This left wall of a pallet conveyor, 120 a year, holds eleven roller axles by M10 screws and stands on two cross tubes at x -465 (44 wide) and x 440 (89 wide) from the vehicle's centre. With z from the tubes' tops, its inner face is at y 553.2 and the axles are at x -537 (z 50.5), every 120 from -417 to 543 (z 51.9) and at 665 (z 47.9, adjustable by -12 and +14), while pallets pass at z 92.8, M8 screws hold guide-rail brackets to 19 mm tapped pads welded on its outside at x ±345, z 30.5 and 58.5, a stop beam 76.2 x 25.4 ends against it from x -601 to -525 above z 96.5, and a console with a sloping top closes the rear to x -685. A guard under the rear is held from below by an M5 screw at x -502, y 540. The rollers must drop in from above, a screwed strip covers their ends, and a crossing pallet puts 7.4 kN on this end of the axle at x 543.

The axle at x 543 lies 59 mm ahead of the front tube's edge, so 7.4 kN bends the wall there with about 430 N m. A flat plate would do that badly, so I bend 4.76 mm plate to a Z, 84.5 mm high. The lower flange turns inward, 25 mm wide, and rests on the tubes. The upper one turns outward by 19, which leaves the top open for the rollers and gives the cover strip a seat with four M4 threads. Its top is 8.4 mm under the pallets.

I estimate local peaks up to 255 MPa over the front tube, still to be tested. That rules out S235, so the plate is S355, bent at an inside radius of 9.

The flanges stop at x -515 and 655, with reliefs at their ends. Behind them the flat web rises as an ear that surrounds the stop beam's end by 5 mm, and follows the console's slope. The nose axle gets a slot with 26 mm of travel to tension the belts.

The model, in CadQuery:

```python
"""Left side frame. z counts from the floor: the cross tubes' tops lie at 387.55."""

import math
import cadquery as cq

T5 = 4.76
STRONG_BEND_R = 9
CLEAR = {3: 3.4, 4: 4.5, 5: 5.5, 6: 6.6, 8: 9, 10: 11, 12: 13.5}  # clearance holes; a hole at a thread's own size is tapped
SIDES = (1, -1)  # left, right
ENDS = (1, -1)  # front, rear
CORNERS = [(end, side) for end in ENDS for side in SIDES]
MOUNT_Z = 305
RUNNER = (101.6, 38.1)
CROSS = 44.45
CROSS_Z = MOUNT_Z + RUNNER[1]
FRAME_Z, FRAME_TOP, FRAME_Y, FRAME_NOSE, NOSE_R = CROSS_Z + CROSS, 478, 558, 700, 38
FLANGE_W, FLANGE_X, FLANGE_TOP = 25, (-515, 655), 472
FLANGE_OUT, COVER_SCREWS = 19, (-540, -180, 180, 540)  # the upper flange turns outward, so that the rollers drop in; a pallet passes 5 above its cover
BEAM, BEAM_X, BEAM_Z, BEAM_EAR = (76.2, 25.4), -525, 484, 5  # the pallet's stop, ahead of the console
CONSOLE_X = -685
SLOPE_X = -648
SLOPE_Z = 451
BELT_PITCH, BELT_TEETH, BELT_TOOTH, CORD_DEPTH = 10, 265, (5.3, 3.5, 2.5), 0.92  # T10 to DIN 7721: a tooth's root, tip and height
PULLEY_TEETH = 25
PULLEY_R = PULLEY_TEETH * BELT_PITCH / math.tau - CORD_DEPTH
ROLLERS, ROLLER_PITCH, TAIL_X, ROLLER_Z = 11, 120, -537, 438
ROLLER_D = 69.85
CREST = ROLLERS - 2
NOSE = ROLLERS - 1
NOSE_DROP = 4  # a crossing pallet rocks over the crest roller, at x 543, and only its end comes down on the nose
NOSE_WRAP_R = ROLLER_D / 2 + BELT_TOOTH[2]
NOSE_X = TAIL_X + (BELT_TEETH * BELT_PITCH - math.pi * (PULLEY_R + NOSE_WRAP_R + 2 * CORD_DEPTH)) / 2
IDLER_Z = ROLLER_Z + PULLEY_R - NOSE_WRAP_R  # the idlers carry the belts by the tips of their teeth
NOSE_Z = IDLER_Z - NOSE_DROP
ROLLER_X = [TAIL_X + k * ROLLER_PITCH for k in range(NOSE)]
ROLLER_ZS = [ROLLER_Z] + [IDLER_Z] * CREST
FLANGE_SCREW = (FLANGE_X[0] + 13, FRAME_Y - FLANGE_W + 7)
TAKE_UP_SLIDE = (-12, 14)
STRUT_X = 345
FOOT_Z = 432
FOOT_SCREWS = 28


def drill(places, z, d, depth=8):
    """Holes that go depth each way from the height z."""
    return cq.Workplane("XY", origin=(0, 0, z)).pushPoints(places).circle(d / 2).extrude(depth, both=True)


COVER_Y = FRAME_Y + FLANGE_OUT - 6

face = cq.Workplane("XZ", origin=(0, FRAME_Y - T5 / 2, 0))
front, rear, top = BEAM_X + BEAM_EAR, BEAM_X - BEAM[0] - BEAM_EAR, BEAM_Z + BEAM[1] + BEAM_EAR  # the ear that holds the stop beam

frame = (
    cq.Workplane(face.plane)
    .polyline([
        (CONSOLE_X, FRAME_Z), (FRAME_NOSE, FRAME_Z), (FRAME_NOSE, FLANGE_TOP), (front, FLANGE_TOP), (front, top), (rear, top), (rear, FRAME_TOP),
        (SLOPE_X, FRAME_TOP), (CONSOLE_X, SLOPE_Z),
    ])
    .close()
    .extrude(T5 / 2, both=True)
    .edges("|Y").edges(">X").fillet(NOSE_R)
    .edges("|Y").edges(">Z").fillet(BEAM_EAR)
)

# room for the flanges, with a relief at each end
window_end = FLANGE_X[1] + 5
window = cq.Workplane("XY").box(window_end - front, 4 * T5, 28).edges("|Y").fillet(2)
for z in (FRAME_Z, FLANGE_TOP):
    frame = frame.cut(window.translate(((front + window_end) / 2, FRAME_Y - T5 / 2, z)))

inner, outer = STRONG_BEND_R, STRONG_BEND_R + T5
flanges = (
    cq.Workplane("YZ", origin=(FLANGE_X[0], 0, 0))
    .moveTo(FRAME_Y - FLANGE_W, FRAME_Z)
    .lineTo(FRAME_Y - outer, FRAME_Z)
    .tangentArcPoint((outer, outer))
    .lineTo(FRAME_Y, FLANGE_TOP - outer)
    .tangentArcPoint((inner, inner))
    .lineTo(FRAME_Y + FLANGE_OUT, FLANGE_TOP - T5)
    .lineTo(FRAME_Y + FLANGE_OUT, FLANGE_TOP)
    .lineTo(FRAME_Y + inner, FLANGE_TOP)
    .tangentArcPoint((-outer, -outer))
    .lineTo(FRAME_Y - T5, FRAME_Z + outer)
    .tangentArcPoint((-inner, -inner))
    .lineTo(FRAME_Y - FLANGE_W, FRAME_Z + T5)
    .close()
    .extrude(FLANGE_X[1] - FLANGE_X[0])
)
frame = frame.union(flanges)

rollers = cq.Workplane(face.plane).pushPoints(list(zip(ROLLER_X, ROLLER_ZS))).circle(CLEAR[10] / 2).extrude(T5, both=True)
take_up = (
    cq.Workplane(face.plane)
    .pushPoints([(NOSE_X + sum(TAKE_UP_SLIDE) / 2, NOSE_Z)])
    .slot2D(TAKE_UP_SLIDE[1] - TAKE_UP_SLIDE[0] + CLEAR[10], CLEAR[10])
    .extrude(T5, both=True)
)
feet = (
    cq.Workplane(face.plane)
    .pushPoints([(end * STRUT_X, FOOT_Z + up * FOOT_SCREWS / 2) for end, up in CORNERS])
    .circle(CLEAR[8] / 2)
    .extrude(T5, both=True)
)
frame = frame.cut(rollers).cut(take_up).cut(feet)

frame = frame.cut(drill([(sum(FLANGE_X) / 2 + x, COVER_Y) for x in COVER_SCREWS], FLANGE_TOP, 4))
frame = frame.cut(drill([FLANGE_SCREW], FRAME_Z, 5))

result = frame
```
